Design the bearing housing for a hand-operated hinge that carries a 3.7 kg cooking head, 2,000 a year. It is fixed in a 4 mm stainless plate with a 22.1 mm hole; lengths count from the plate face nearest the head, away from the head. Two flanged polymer bushes, 12 × 14 × 7 mm with a 1 mm flange of 20 mm diameter, go in from opposite ends. The axle keeps its full 12 mm diameter up to 14 mm from the datum.

At the far end a friction washer, 32 mm outside, 20.4 mm inside and 2 mm thick, presses with 740 N and rubs whenever the head moves. A second one, of the same size and under the same force, fills the gap between the plate and the head, and rubs on the plate and on the housing's near end. A rough pull against the open stop adds 1.4 kN across the axle and a tilting couple of 36 N m about the middle of the bushes. The surroundings are damp, and the bushes must line up with each other.

Both bushes must share one true bore, and a friction washer needs a flat, square face. That makes this a turned piece. It is 304, like the plate it is welded to.

The body is 13 mm long. With the far bush's 1 mm flange it ends at 14 mm, where the full journal ends. Each bush reaches 6 mm in, so 1 mm stays free between them. The spigot is 22 mm across and 4 mm long, flush with the plate, and its wall is 4 mm. The near friction washer rubs across this joint, so any weld on that face is ground flush. Behind it the body steps out to 32 mm. The 5 mm shoulder squares it on the plate, and the end face supports the far friction washer to its full diameter.

With the bushes' centres 7 mm apart, the worst pull puts 36 / 0.007 + 1400 / 2 = 5.8 kN on the nearer one, or 81 MPa on 12 × 6 mm. That is very high for a polymer, so it needs a load test.

The 14 H7 seat is reamed once the housing is welded in, because the heat would close it. Chamfers of 0.4 mm lead the bushes in.

The part in FreeCAD (millimetres):

```python
"""Hinge boss; z = 0 lies 1 mm nearer the head than the plate face from which the brief counts lengths."""

import FreeCAD as App
import Part
from FreeCAD import Vector

PLATE_T = 4
HINGE_GAP = 2
BUSH_D = 14
BOSS_D, BOSS_SPIGOT, BOSS_END = 32, 22, 14


def revolved(*corners):
    """Turns a half section (radius, z) about z."""
    points = [Vector(r, 0, z) for r, z in corners]
    section = Part.Face(Part.makePolygon(points + points[:1]))
    return section.revolve(Vector(0, 0, 0), Vector(0, 0, 1), 360)


low, seat, bore = HINGE_GAP / 2, HINGE_GAP / 2 + PLATE_T, BUSH_D / 2
boss = revolved(
    (bore + 0.4, low),
    (BOSS_SPIGOT / 2 - 0.4, low),
    (BOSS_SPIGOT / 2, low + 0.4),
    (BOSS_SPIGOT / 2, seat),
    (BOSS_D / 2, seat),
    (BOSS_D / 2, BOSS_END),
    (bore + 0.4, BOSS_END),
    (bore, BOSS_END - 0.4),
    (bore, low + 0.4),
)

result = boss
Part.show(result)
```
